- Shields the lift drive of a sample changer from splashes, and carries the sensor that looks for a beaker.
- Datum: x = 0 on the mounting faces, +x to the rear; z = 0 on the tower's foot.
- Mounting faces: a rib 70 mm wide with M3 threads at y = ±29, z = 4; a top plate 75 mm wide, z = 373 to 385, with M3 threads at y = ±20, z = 379.
- Lift bracket: travels the height. Its arms pass outside at y = ±41, and its cross web passes behind, with its front at x = 23.
- Rack: turns 27 mm ahead of x = 0. A cap fits over the top with 3.5 mm of room in front.
- Sensor: window 13.4 x 6.4 mm, centre at z = 108; two M3 fixings at y = ±16.
- No load but its own weight and a careless hand. 400 a year.

Everything here is about staying out of the bracket's way while closing the front completely. A plain channel does that: 80 mm wide, so the arms pass 1 mm outside it, and 22 mm deep, so its rear edges end 2.5 mm ahead of the cross web.

It is laser-cut from 1.5 mm 5052 sheet, which folds without cracking and resists corrosion, then powder-coated. The two side folds also stiffen its 384 mm length, so four M3 screws at the ends are enough. It stops 1 mm below the top plate's upper face, where the cap hides the edge.

The sensor looks through a 14 x 7 mm slot, 0.3 mm clear all round. It hangs on two studs pressed in beside the slot, so it can be fitted and wired before the cover closes.

The model, in build123d:

```python
"""Front cover. Here x = 0 is its outer face, 1.5 ahead of the mounting faces; z = 0 is the tower's foot."""

from build123d import *

FRONT = (-1, 0, 0)
UNDER_FLOOR = (Align.CENTER, Align.CENTER, Align.MAX)


def pair(x, y, z):
    return [(x, -y, z), (x, y, z)]


CLEAR = {3: 3.4, 4: 4.5, 5: 5.5, 6: 6.6}
SHEET = 1.5  # covers; all sheet is folded at one thickness inside
DECK_Z = 83
PLINTH_H = 14
TOWER_TOP = 470
TOWER_Z = DECK_Z + PLINTH_H
TOWER_H = TOWER_TOP - TOWER_Z
TOWER_FRONT = -42
SLOT_FRONT = -20
FRONT_HALF = 40
FRONT_H, FRONT_LOW_SCREWS, FRONT_HIGH_SCREWS = 384, (29, 4), 20
EYE_Z, EYE_WINDOW, EYE_STUDS = 108, (14, 7), 16  # beaker sensor
TOP_T = 12


def outline(corners):
    """A polygon; a third number rounds that corner."""
    if sum(a[0] * b[1] - b[0] * a[1] for a, b in zip(corners, [*corners[1:], corners[0]])) < 0:
        corners = corners[::-1]
    with BuildSketch() as sketch:
        Polygon(*[c[:2] for c in corners], align=None)
        for c in corners:
            if len(c) > 2 and c[2]:
                fillet(sketch.vertices().sort_by_distance((c[0], c[1], 0))[0], c[2])
    return sketch.sketch


def folded(path, t):
    """The section of a sheet that lies to the left of a path, with square bends of inside radius t."""
    ways = [(Vector(b) - Vector(a)).normalized() for a, b in zip(path, path[1:])]
    near, far = [], []
    for p, a, b in zip(path, [ways[0], *ways], [*ways, ways[-1]]):
        turn = round(a.cross(b).Z)
        left = Vector(-a.Y, a.X) + Vector(-b.Y, b.X) * abs(turn)
        near.append((*p, t * {0: 0, 1: 2, -1: 1}[turn]))
        far.append((p[0] + left.X * t, p[1] + left.Y * t, t * {0: 0, 1: 1, -1: 2}[turn]))
    return outline(near + far[::-1])


def seats(points, way):
    return [Location(Plane(p, z_dir=way)) for p in points]


def holes(points, way, d, depth):
    """Holes into a face that looks along way."""
    with Locations(*seats(points, way)):
        Cylinder(d / 2, depth, align=UNDER_FLOOR, mode=Mode.SUBTRACT)


def obround(length, width, angle=0):
    with BuildSketch() as sketch:
        SlotOverall(length, width, rotation=angle)
    return sketch.sketch


depth = SLOT_FRONT - TOWER_FRONT
with BuildPart() as part:
    extrude(folded([(depth, FRONT_HALF), (0, FRONT_HALF), (0, -FRONT_HALF), (depth, -FRONT_HALF)], SHEET), FRONT_H)
    holes(pair(0, *FRONT_LOW_SCREWS) + pair(0, FRONT_HIGH_SCREWS, TOWER_H + TOP_T / 2), FRONT, CLEAR[3], SHEET)
    extrude(Plane.YZ * Pos(0, EYE_Z) * obround(*EYE_WINDOW), SHEET, mode=Mode.SUBTRACT)
    holes(pair(0, EYE_STUDS, EYE_Z), FRONT, 3, SHEET)

result = part.part
```
